People in an aisle should see from the front and both sides that a robot is awake. This part carries light from a hidden LED strip to a thin glowing line round the front of its base. 200 a year.

Datum: middle of the base, at the lower rim of its cover; x right, y backward, z up, in mm.

- The cover's rim is 3 thick. Outside it measures 466 x 494, its corners cut by 57 in x and 52 in y and rounded to 50. The part hangs from this rim.
- The front cover ends at y = -28.25, and so must the part, because both come off together.
- The skirt's upper edge lies at z = -5.5 and must not be touched.
- The LED strip is 5 wide and 2 thick, stands on edge inside and shines outward.
- Blocks inside reach out to x = ±219 between z = -7 and z = 3.8, to ±231 below that and to ±230 above it.

Its load is its own weight and the strip's. Indoor use.

The light has to enter at an inner edge, pass under the cover's wall and leave outside. A flat U of opal acrylic does it, and the opal spreads the LEDs' dots into a line. It is laser-cut, so it follows the bevelled and rounded rim without a tool.

The band is 14 mm wide. It stands 3 mm out from the rim, where it is seen, and reaches 11 mm in. There its inner edge, at x = ±222, leaves room for the 2 mm strip in front of the blocks at 219.

Its 5 mm thickness matches the strip's width, so the whole lit face meets acrylic. With a glue line of 0.1 mm it ends 0.4 mm above the skirt. The sheet must be extruded: that may be 5 % too thick, or 0.25 mm, and leaves 0.15 mm for the scatter of rim and skirt. Cast sheet may be 0.9 mm too thick and would touch the skirt.

Even 0.15 mm is too little: the trimmed edges of formed covers scatter by about 0.5 mm each, so the band as drawn may touch the skirt. It must be cut from 4 mm extruded sheet instead (BAND_T = 4). That is at most 4.2 mm thick, and leaves 1.2 mm. The strip, set to the middle of the edge, then stands over by 0.5 mm above and below, which costs a little light.

It is bonded to the underside of the rim along the 3 mm wall. That is enough for a piece that carries only itself and the strip, and leaves no screw to throw a shadow.

The part in build123d (millimetres):

```python
"""Front light band. Its lower face lies on z = 0 here, which is z = -5.1 from the brief's datum."""

from build123d import *

SEAM_GAP = 0.5
BASE_W, BASE_L, BASE_R = 466, 494, 50  # the base cover at its rim
BASE_BEVEL = (57, 52)
BAND_T, BAND_OUT, BAND_IN = 5, 3, 11  # light band, out from and in from the rim
DOORWAY_W = 208
DOOR_Y = 244
SEAM_Y = -28
UP = (0, 0, 1)
LEFT = (-1, 0, 0)


def facing(point, normal):
    """A plane whose x lies level, so that its y points up the face."""
    level = Vector(UP).cross(Vector(normal))
    return Plane(point, level if level.length > 1e-9 else (1, 0, 0), normal)


def base_seam(half):
    """Faces away from the front (-1) or rear (1) half of the base cover."""
    return facing((0, SEAM_Y + half * SEAM_GAP / 2, 0), (0, -half, 0))


def shave(plane, inset=0):
    split(bisect_by=plane.offset(-inset), keep=Keep.BOTTOM)


def symmetric(right, radius, grow=0):
    """A rounded polygon from the corners of its right half, listed from front to back."""
    with BuildSketch(mode=Mode.PRIVATE) as plan:
        Polygon(*right, *[(-x, y) for x, y in reversed(right)], align=None)
        if grow:
            offset(amount=grow, kind=Kind.INTERSECTION)
        fillet(plan.vertices(), radius + grow)
    return plan.sketch


def base_plan(grow=0):
    x, y = BASE_W / 2, BASE_L / 2
    return symmetric([(x - BASE_BEVEL[0], -y), (x, BASE_BEVEL[1] - y), (x, y - BASE_BEVEL[1]), (x - BASE_BEVEL[0], y)], BASE_R, grow)


def doorway():
    """An opening at the rear of the base; it does not reach this front part."""
    with BuildSketch(mode=Mode.PRIVATE) as outline:
        with Locations((0, DOOR_Y - 4)):
            RectangleRounded(DOORWAY_W, 44, 5)
    return outline.sketch


def round_the_rim(outside, inside):
    with BuildSketch(mode=Mode.PRIVATE) as plan:
        add(base_plan(outside))
        add(base_plan(inside), mode=Mode.SUBTRACT)
        add(doorway(), mode=Mode.SUBTRACT)
    return plan.sketch


half = -1
outside = BAND_OUT
inside = -BAND_IN

with BuildPart() as length:
    extrude(round_the_rim(outside, inside), BAND_T, dir=UP)
    shave(base_seam(half))
    if half > 0:
        shave(facing((0, 0, 0), LEFT))

result = length.part
```
